- Closes a service opening in the rear wall of an electrical cabinet; lifted off by one person.
- Opening: 434 wide x 1,130 mm high, corner radius 10, in 3 mm sheet.
- Four M4 press nuts in the wall, on a rectangle of 454 x 1,150 mm round the same centre.
- Posts stand on both sides, 487.6 mm apart, and project 7 mm beyond the wall. Nothing but the handle may stand out past them.
- Two such doors sit one above the other, from 110 to 1,280 mm and from 1,292 to 2,462 mm above the floor.
- The next door's edge may come as near as 12 mm above or below. Over the upper door a cross tube, flush with the posts, comes as near as 8 mm.
- Handle: bought bow with M5 threads 128 mm apart, screwed on from behind.
- Dry hall; no seal is asked for.
- 80 a year.

A flat sheet is enough: it is screwed down, not hinged, and carries only itself. It is DC01, 1.9 mm thick and cut by laser in one pass with all its holes.

At 474 x 1,170 mm it laps the opening by 20 mm all round and puts the nuts 10 mm inside its edge. About 7 mm remains to each post, so it can be set in place without scraping them.

It weighs 0.474 × 1.17 × 1.9 × 7.85 = 8.3 kg, which one person can lift by the handle. On the upper door, though, the handle is 2,222 mm and the top screws are 2,452 mm above the floor, too high to work at from there: that door needs a work platform about 600 mm high, which brings them down to 1,622 and 1,852 mm.

Sheet and button heads together stand 1.9 + 2.2 = 4.1 mm off the wall, well inside the posts' 7 mm.

Four 4.5 mm holes leave the M4 screws some play to find their nuts. Two 5.5 mm holes take the handle, level, 240 mm below the top edge. The corners have a 4 mm radius for the hands.

The part in build123d (millimetres):

```python
"""Rear door, drawn as the upper of the two: y is the height above the floor, x = 0 the middle of the opening, and z = 0 the outer face of the wall."""

from typing import NamedTuple
from build123d import *

COLUMN_D = 535
POST = 76.2
FACE_T = 15.88
SHEET = 1.9
SIDE_W = COLUMN_D - FACE_T - 2 * POST
SIDE_Y = FACE_T + POST + SIDE_W / 2
HATCH_W = 350
HATCH_LAP = 20
DOOR_W, REAR_DOORS = 474, ((110, 1280), (1292, 2462))
VENT, VENT_Y, VENT_Z = (170, 200), 340, 1270
CLEARANCE = {3: 3.4, 4: 4.5, 5: 5.5, 6: 6.6, 8: 9, 10: 11, 12: 13.5, 16: 18}


def corners(w, h, z=0, x=0, y=0):
    return [(x + i * w / 2, y + j * h / 2, z) for i in (-1, 1) for j in (-1, 1)]


def point(place, p=(0, 0, 0)):
    return (place * Pos(*p)).position


def hatch_holes(span, w=HATCH_W, z=0):
    return corners(w - HATCH_LAP, span[1] - span[0] - HATCH_LAP, z, 0, sum(span) / 2)


class Hatch(NamedTuple):
    span: tuple
    w: float
    handles: list  # x, height, angle


HANDLE_L = 128
HANDLE_FEET = [(x, 0, 0) for x in (-HANDLE_L / 2, HANDLE_L / 2)]
REAR_DOOR = Hatch(REAR_DOORS[1], DOOR_W, [(0, REAR_DOORS[1][1] - 240, 0)])
VENT_X = SIDE_Y - VENT_Y
h = REAR_DOOR
vent = False

with BuildPart() as cover:
    with BuildSketch():
        with Locations((0, sum(h.span) / 2)):
            RectangleRounded(h.w, h.span[1] - h.span[0], 4)
        with Locations(*hatch_holes(h.span, h.w)):
            Circle(CLEARANCE[4] / 2, mode=Mode.SUBTRACT)
        with Locations(*[point(Pos(x, y) * Rot(0, 0, a), foot) for x, y, a in h.handles for foot in HANDLE_FEET]):
            Circle(CLEARANCE[5] / 2, mode=Mode.SUBTRACT)
        if vent:
            with Locations((VENT_X, VENT_Z)):
                RectangleRounded(VENT[0] - 24, VENT[1] - 24, 3, mode=Mode.SUBTRACT)
    extrude(amount=SHEET)

result = cover.part
```
